Two ball bearings, 55 x 72 x 9, share a Ø55 journal on an aluminium tube in a robot joint, and this ring keeps their inner rings (outside Ø59.6) 8 mm apart. A nut on the tube clamps rings and spacer with 2.3 kN. In service everything warms by 45 K, the tube outgrows the 21 mm of steel in the clamped length, and about half of the clamp must remain; 500 a year are needed.

The tube outgrows the steel by 21 x 11.5e-6 x 45 = 0.011 mm. A plain ring is so stiff that this would release the whole clamp, so the spacer has to be a spring as well. Aluminium makes its own 8 mm grow with the tube.

It is turned from tube to Ø55.1 x Ø58 and faced parallel. Then six gaps, 24 wide and 0.5 deep, are milled in each face. The pads left between them are about 5 mm wide, and each stands over the middle of a gap in the other face, so the ring bends between pads.

That gives an estimated 100 kN/mm: 0.011 mm costs about 1.1 kN and leaves 1.2. Each pad carries 2,300 / 6 = 383 N, about 70 MPa on its chamfered face, well within 6061-T6.

The part in FreeCAD (millimetres):

```python
"""Spacer."""

import FreeCAD as App
import Part
from FreeCAD import Vector

LEAD_IN = 0.3
SPACER_L, SPACER_ID, ABUTMENT_D = 8, 55.1, 58
SPACER_PADS, SPACER_GAP_W, SPACER_GAP_DEPTH = 6, 24, 0.5  # staggered pads make it a spring of about 100 kN/mm

AXIS = Vector(0, 0, 1)


def around(count, first=0):
    return [first + 360 * k / count for k in range(count)]


def half_section(corners):
    """The section of a turned piece from its corners: (diameter, z)."""
    points = [Vector(d / 2, 0, z) for d, z in corners]
    return Part.Face(Part.makePolygon(points + points[:1]))


section = half_section([
    (SPACER_ID + 2 * LEAD_IN, 0),
    (ABUTMENT_D, 0),
    (ABUTMENT_D, SPACER_L),
    (SPACER_ID + 2 * LEAD_IN, SPACER_L),
    (SPACER_ID, SPACER_L - LEAD_IN),
    (SPACER_ID, LEAD_IN),
])
# the seam runs through a gap on both faces, so that it splits no pad's lead-in
section.rotate(Vector(), AXIS, 90 / SPACER_PADS)
spacer = section.revolve(Vector(), AXIS, 360)

gaps = []
for z, first in ((0, 0), (SPACER_L, 180 / SPACER_PADS)):  # each face's pads stand over the other's gaps
    corner = Vector(SPACER_ID / 2 - SPACER_GAP_W / 4, -SPACER_GAP_W / 2, z - SPACER_GAP_DEPTH)
    gap = Part.makeBox(SPACER_GAP_W / 2, SPACER_GAP_W, 2 * SPACER_GAP_DEPTH, corner)
    gaps += [gap.rotated(Vector(), AXIS, a) for a in around(SPACER_PADS, first)]

result = spacer.cut(gaps)
Part.show(result)
```
